Design the frame that closes the front of a rack battery module's case around two sliding battery trays. Positions are from the centreline and the case's underside, in mm.

- Case: 430.6 wide inside, floor top at 1.2, cover underside at 130.8. Between heights 114.5 and 119.5 its sides step in, to 427.7 inside.
- The trays leave forwards between walls whose inner faces lie at x ±203.1, with a double wall, 2.4 thick, between the trays at x 0. The walls' tops, at height 115.5, hang from the frame.
- With one tray drawn out, the middle of the frame's top carries about 233 N.
- A catch on each tray reaches height 117.6 and must strike the frame, at a face 14 behind its front, when the tray is 360 out.
- Hooks on the outer walls, 1.2 thick, pass through at x ±203.7, between heights 44.3 and 59.6. The walls slide in from behind, and the hooks' tips, in front of the frame, reach height 63.35.
- A retaining plate fastens in front with M4 screws at x ±208, heights 20 and 104, and at x 0, height 123.15. Two of its tabs cover the front of the frame's top, from x ±14 to ±40.
- Cooling air, 2 litres a second, enters above one tray and leaves above the other.
- 2,000 a year.

The trays take the full width down to the floor, so all the strength has to come from a strip 15.3 mm high above them. I fold it into a channel, with an 8 mm flange on top and a 14 mm ledge below. The ledge does three jobs: the walls are welded under it, it stiffens the strip, and its rear edge stops the catches, which overlap it by 2.1 mm.

With a section modulus of 166 mm³ the stress is 233 x 406/4/166 = 142 MPa if the ends turn freely. That is just over the 140 MPa at which DC01 may already yield. The posts hold the ends to some degree, but a load test must confirm it.

Nineteen 5 mm square vents over each tray sit near the strip's neutral axis, where they cost least strength. The plate's tabs cover one on each side, so air passes the other eighteen at about 0.002/0.00045 = 4.4 m/s. The posts are 12 mm wide with 14 mm flanges for spot welds. Their slots for the hooks reach up to height 64, which lets the tips slide straight through with 0.65 mm to spare. Slots that ended at 59.6, where the hooks' tops rest in the frame, would stop the tips by 3.75 mm. M4 collars take the plate's screws. The sheet is 1.2 mm, turret punched, folded, welded in and powder coated.

CAD program (build123d, mm):

```python
"""Front frame."""

from build123d import *

W = 433
H = 132
T, R = 1.2, 1.2  # sheet thickness and inside bend radius
RELIEF, LAP = 3, 14  # corner relief and spot-welded lap
COLLAR = 1.2  # height of tapped collars
BEZEL = 34
INSIDE = W / 2 - T
EDGE = INSIDE - RELIEF
SKIRT = 12.5
JOG_RUN = 5  # height of the step in the case's sides, below the cover's skirt
FLANGE_TOP = H - SKIRT - JOG_RUN - 1
MOUTH = 115.5  # top of the tray opening
HEADER_Z = (MOUTH + H - T) / 2
BAT_W = 65
SLACK_W = 3
PLAY = 0.75
TRAY_W = 3 * BAT_W + 2 * T + SLACK_W
TRAY_X = T + PLAY + TRAY_W / 2
BAY = TRAY_X + TRAY_W / 2 + PLAY
WALL_H = MOUTH - T
WALL_Z = T + WALL_H / 2
CLEAT_H = 14
CLEAT_SLOTS = [(x, WALL_Z - H / 2 + 2 * T - CLEAT_H / 2 - 1) for x in (-BAY - T, 0, BAY + T)]
PLATE_SCREWS = [(x, y) for x in (-208, 208) for y in (-46, 38)] + [(0, HEADER_Z - H / 2)]
UP, DOWN = (Align.CENTER, Align.CENTER, Align.MIN), (Align.CENTER, Align.CENTER, Align.MAX)
CUT = Mode.SUBTRACT
FRONT = Pos(0, BEZEL, H / 2) * Rot(90, 0, 0)


def folded(axis, start, end, *path):
    """A strip from start to end along axis, folded to path; the metal lies to the left of the path."""
    plane = {"x": Plane.YZ.offset(start), "y": Plane.XZ.offset(-end), "z": Plane.XY.offset(start)}[axis]
    with BuildPart() as strip:
        with BuildSketch(plane):
            with BuildLine():
                Polyline(path)
                offset(amount=T, side=Side.LEFT, kind=Kind.INTERSECTION)
            make_face()
        extrude(amount=end - start, dir=plane.z_dir)
        for a, b, c in zip(*[map(Vector, path[i:]) for i in range(3)]):
            for radius, corner in zip((R + T, R) if (b - a).cross(c - b).Z > 0 else (R, R + T),
                                      strip.edges().filter_by(Axis(plane.location)).sort_by_distance(plane.from_local_coords(b))):
                fillet(strip.edges().sort_by_distance(corner.center())[0], radius)
    return strip.part


def window(places, w, h):
    with Locations(*places):
        Box(w, h, 2 * T, mode=CUT)


def collar(places, under=T, thread=3):
    """Extruded and tapped holes in the sheet that lies so far under each screw's seat."""
    with Locations(*places), Locations((0, 0, -under)):
        Cylinder((thread + T) / 2, T + COLLAR, align=DOWN)
        Cylinder(thread / 2, T + COLLAR, align=DOWN, mode=CUT)


with BuildPart() as p:
    add(folded("z", T + RELIEF, FLANGE_TOP, (-INSIDE, LAP), (-INSIDE, 0), (INSIDE, 0), (INSIDE, LAP)))
    add(folded("x", -EDGE, EDGE, (8, H - T), (0, H - T), (0, T + RELIEF)))
    Box(2 * BAY, 2 * T, MOUTH + RELIEF, align=UP, mode=CUT)
    add(folded("x", RELIEF - BAY, BAY - RELIEF, (0, HEADER_Z), (0, MOUTH), (LAP, MOUTH)))  # carries the walls, and stops the trays' catches
    with Locations(Pos(0, -BEZEL) * FRONT):
        collar(PLATE_SCREWS, under=0, thread=4)
        window(CLEAT_SLOTS, 3 * T, CLEAT_H + 8.5)  # the hooks' higher tips pass through from behind
        with Locations((-TRAY_X, HEADER_Z - H / 2), (TRAY_X, HEADER_Z - H / 2)), GridLocations(7.5, 0, 19, 1):  # vents
            window([(0, 0)], 5, 5)

result = p.part
```
